This cover lies over the electronics on one side of a competition robot. It keeps fingers, chips and loose parts off live terminals.

- Datum: the centre of the first of four posts. x runs outward and y to the rear, in mm.
- Posts, 9.5 across and tapped M5: (0, 0), (112, 0), (0, 325), (112, 325).
- A lift carriage comes down through the cover's level. At its lowest, with its buffer squeezed, it fills everything from y 28 to 114 out to x -20, bolt ends included. Two of its guide rollers pass at y -24 to -18 and at y 160 to 166, and reach x -53.8. All of it needs 5 mm of air.
- Room: x from -53 to 140, y from -40 to 360.
- Load: a hand leaning on it, or a dropped 0.8 kg pipe. It must not conduct or shatter.
- It comes off with a hex key.
- One a year.

Next to live terminals the cover has to insulate, and a dropped pipe mustn't shatter it. That rules out aluminium and acrylic. I use 3.175 mm polycarbonate sheet, routed flat in one go; a single cover doesn't justify a forming tool.

The outline is a plain rectangle, 178 x 363 mm, from x -48 to 130 and y -18 to 345. All four posts lie inside it, their centres at least 18 mm from the edge. The carriage gets a bay cut in from the inner edge, from y 18 to 124 and out to x -14. That leaves 10 mm at each side of it and 6 mm before its bolt ends. Behind the bay, the carriage's rear guide roller sets the inner edge. At x -50 the edge would stand only 3.8 mm from it, 1.2 mm short of the air it needs, so it lies at x -48, which leaves 5.8 mm. The front roller passes the cover's rounded corner, 7.2 mm away. The bay's inner corners have a radius of 8 mm, because a sharp corner is where polycarbonate starts to crack.

The four holes are 5.5 mm for M5 screws, so small errors in the posts' places don't matter.

CAD program (CadQuery, mm):

```python
"""Right deck."""

import cadquery as cq

INCH = 25.4
PANEL = 3.175
CLEAR = {3: 3.4, 4: 4.5, 5: 5.5, 6: 6.6, 8: 8.5}  # clearance holes
HALF = 355.6  # 28 inch square
INSIDE = HALF - INCH
CARRIAGE_BAY = [(152, -36), (186, -36), (186, -142), (152, -142)]
RIGHT_DECK = [(152, -178), (INSIDE, -178), (INSIDE, 185), (152, 185), *CARRIAGE_BAY]  # its inner edge clears the carriage's rear guide roller by 5.8
RIGHT_POSTS = [(200, -160), (312, -160), (200, 165), (312, 165)]

thick = PANEL
datum = RIGHT_POSTS[0]
origin = (-datum[0], -datum[1], 0)
bay_end = CARRIAGE_BAY[1][0] - datum[0]

outline = (
    cq.Workplane("XY", origin=origin)
    .polyline(RIGHT_DECK)
    .close()
    .extrude(thick)
    # inner corners of the carriage bay
    .edges("|Z")
    .filter(lambda e: abs(e.Center().x - bay_end) < 0.01)
    .fillet(8)
    # corners on the deck's two long sides
    .edges("|Z and (<X or >X)")
    .fillet(6)
)

holes = (
    cq.Workplane("XY", origin=origin)
    .pushPoints(RIGHT_POSTS)
    .circle(CLEAR[5] / 2)
    .extrude(thick)
)

result = outline.cut(holes)
```
